Fix a thin steel disc to a vertical shaft, square and at a set angle. Heights are from the disc's top face.

The shaft is 8 mm bright steel with a flat 3.2 mm from its axis, between heights 2.5 and 10.5. The disc is 88 mm across and 1.5 thick, with an 11.1 mm centre hole and three 3.2 mm holes at radius 8.75, at 60°, 180° and 300° from the flat. Its M3 x 6 screws come from below. Under it, a bush flange ends at -5.5 and must not be rubbed. Above, a cover leaves 16.5 mm of height and 35 mm of width.

The rim has to run true to about 0.1 mm up and down. Torque is 0.3 N m, with 1.2 N m in a jam. The shaft is pushed down through the hub at assembly, and the hub is locked afterwards from the side. It must come off for service. Yearly need: 20,000.

Running true depends on bore length and on a face cut square to the bore, so this is a turned piece: nose, seat and bore are made in one chucking. Aluminium machines fast and is strong enough for M3 and M4 threads.

The seat is 24 mm across and the body 12.5 mm high. An 11 mm nose passes through the disc and centres it. It ends 5.3 mm below the disc's top face, 0.2 mm clear of the bush. That makes the bore 17.8 mm long. Reamed to 8.03 mm, it lets the rim tilt by 0.03 / 17.8 × 44 = 0.07 mm.

An M4 set screw at a height of 6.5 mm, the middle of the shaft's flat, takes the torque and sets the angle. It enters at 0°, midway between the disc's screw holes at 60° and 300°, so the threads don't meet. The three M3 holes are drilled right through, which leaves no blind holes to clear of chips.

The part in CadQuery (millimetres):

```python
"""Disc hub. Drawn on the face that bears on the disc."""

import cadquery as cq
from math import cos, radians, sin

WALL = 2.5
PLAY = 0.2
LEAD_IN = 0.4
BUSH_FLANGE = 1.5


def polar(r, angle, about=(0, 0)):
    return about[0] + r * cos(radians(angle)), about[1] + r * sin(radians(angle))


SHAFT_D = 8
TRAY_Z = (276, 288)
DISC_T = 1.5
DISC_Z = 291
DISC_HUB_D, DISC_HUB_H, DISC_PILOT, SET_SCREW_Z = 24, 12.5, 11, 6.5
DISC_SCREWS = [polar(8.75, a) for a in (60, 180, 300)]
TRAY_BUSH_Z = TRAY_Z[1] - WALL
DISC_HUB_Z = TRAY_BUSH_Z + BUSH_FLANGE + PLAY

DISC_PILOT_L = DISC_Z + DISC_T - DISC_HUB_Z
DISC_TAP, DISC_HUB_BORE = 6, SHAFT_D + 0.03  # reamed

r, nose, hole = DISC_HUB_D / 2, DISC_PILOT / 2, DISC_HUB_BORE / 2
hub = (
    cq.Workplane("XZ")
    .polyline([(hole, -DISC_PILOT_L), (nose - LEAD_IN, -DISC_PILOT_L), (nose, LEAD_IN - DISC_PILOT_L), (nose, 0), (r, 0),
               (r, DISC_HUB_H - LEAD_IN), (r - LEAD_IN, DISC_HUB_H), (hole + LEAD_IN, DISC_HUB_H), (hole, DISC_HUB_H - LEAD_IN)])
    .close()
    .revolve(360, (0, 0), (0, 1))
)
hub = hub.cut(cq.Workplane("XY").pushPoints(DISC_SCREWS).circle(2.5 / 2).extrude(DISC_HUB_H))
hub = hub.cut(cq.Workplane("XY").pushPoints(DISC_SCREWS).circle(3 / 2).extrude(DISC_TAP))  # M3
hub = hub.cut(cq.Workplane("YZ").center(0, SET_SCREW_Z).circle(2).extrude(DISC_HUB_D))  # M4

result = hub
```
